- Carries and guides a harvest cart on steel angle rails laid with a 90 degree ridge upward.
- Datum: the ridge's centre plane. The axle's centre is 47 mm above the ridge.
- The cart does 1.57 m/s at 300 rpm.
- Axle seat: 25 mm, with an 8 x 7 x 28 mm key centred 11 mm outboard.
- On the right side of the cart the wheel is locked between a 30 mm shoulder, 11 mm inboard, and a 32 mm spacer, 30 mm outboard. On the left it slides 4 mm each way under load and needs grease. One design for both sides.
- The frame is 73 mm above the axle's centre.
- 1.4 kN of load; 11 N m when driven.
- Soil and water on the rail.
- 1,200 a year.

Speed and axle height agree on a rolling diameter of 100 mm: the flanks touch the ridge 3 mm below its tip. The wheel is turned from C45, 116 mm across and 30 mm wide.

The groove is 85 degrees up to the contact, slightly tighter than the ridge, and opens to 100 degrees beyond it. The wheel therefore bears at a known diameter and can't jam. A narrow relief at the root leaves the tip free. Each flank carries 1.4 / (2 sin 45°) = 1.0 kN.

A 15 mm hub on the outboard side gives the bore its length. A recess 4 mm deep on the other side lets the shoulder reach its place, 11 mm from the centre.

The keyway is broached 8.07 mm wide, a sliding fit, so that the left wheel moves along its key. Opposite it is one M6 hole: it takes a set screw in a fixed wheel and a grease nipple in a sliding one. Zinc plating protects it.

The part in CadQuery (millimetres):

```python
"""Wheel. Turns about Z with its groove at Z = 0 and its hub outboard, toward +Z."""

import math
import cadquery as cq

ROLL_D, WHEEL_D, WHEEL_W = 100, 116, 30
GROOVE_ANGLE, FLARE_ANGLE, CONTACT = 85, 100, 3  # the groove bears CONTACT to each side of the ridge and opens beyond
RELIEF_W, RELIEF_D = 2, 91
HUB_D, HUB_L, RECESS_D, RECESS_L, RECESS_R = 45, 15, 94, 4, 2
WHEEL_BORE = 25
LEAD_IN, WHEEL_LEAD_IN = 1, 1.6  # the wheel's clears the shoulder's fillet
WHEEL_KEY = (8, 7, 28, 4, 3.3)  # DIN 6885 A: width, height, length, depth in the shaft, depth in the hub
WHEEL_KEYWAY = WHEEL_KEY[0] + 0.07  # D10, the sliding fit of DIN 6885, so that a left wheel floats along its key
HUB_SCREW = (6, 10)  # set screw: diameter, length
WHEEL_SCREW_Z = (WHEEL_W + HUB_L) / 2

GROOVE_MOUTH = CONTACT + (WHEEL_D - ROLL_D) / 2 * math.tan(math.radians(FLARE_ANGLE / 2))
GROOVE_ROOT = ROLL_D / 2 - (CONTACT - RELIEF_W / 2) / math.tan(math.radians(GROOVE_ANGLE / 2))
FLANK = [(RELIEF_D / 2, RELIEF_W / 2), (GROOVE_ROOT, RELIEF_W / 2), (ROLL_D / 2, CONTACT), (WHEEL_D / 2, GROOVE_MOUTH)]


def circles(part, d, *heights):
    """The round edges of diameter d about Z, at those heights."""
    return part.edges("%CIRCLE").filter(
        lambda e: any(abs(e.radius() - d / 2) + abs(e.Center().z - z) < 0.005 for z in heights)
    )


side, hub, floor = WHEEL_W / 2, WHEEL_W / 2 + HUB_L, RECESS_L - WHEEL_W / 2
wheel = (
    cq.Workplane("XZ")
    .polyline([
        (WHEEL_BORE / 2, floor),
        (RECESS_D / 2, floor),
        (RECESS_D / 2, -side),
        (WHEEL_D / 2, -side),
        *[(r, -z) for r, z in FLANK[::-1]],
        *FLANK,
        (WHEEL_D / 2, side),
        (HUB_D / 2, side),
        (HUB_D / 2, hub),
        (WHEEL_BORE / 2, hub),
    ])
    .close()
    .revolve(360, (0, 0, 0), (0, 1, 0))
)
wheel = circles(wheel, RECESS_D, floor).add(circles(wheel, HUB_D, side)).fillet(RECESS_R)
wheel = (
    circles(wheel, WHEEL_D, side, -side)
    .add(circles(wheel, RECESS_D, -side))
    .add(circles(wheel, HUB_D, hub))
    .add(circles(wheel, WHEEL_BORE, hub))
    .chamfer(LEAD_IN)
)
wheel = circles(wheel, WHEEL_BORE, floor).chamfer(WHEEL_LEAD_IN)

keyway = cq.Workplane("XY").box(WHEEL_BORE / 2 + WHEEL_KEY[4], WHEEL_KEYWAY, 2 * hub, centered=(False, True, True))
# tapped for the set screw of a fixed wheel, or the grease nipple of a floating one
screw_hole = cq.Workplane("YZ", origin=(0, 0, WHEEL_SCREW_Z)).circle(HUB_SCREW[0] / 2).extrude(-HUB_D)

result = wheel.cut(keyway).cut(screw_hole)
```
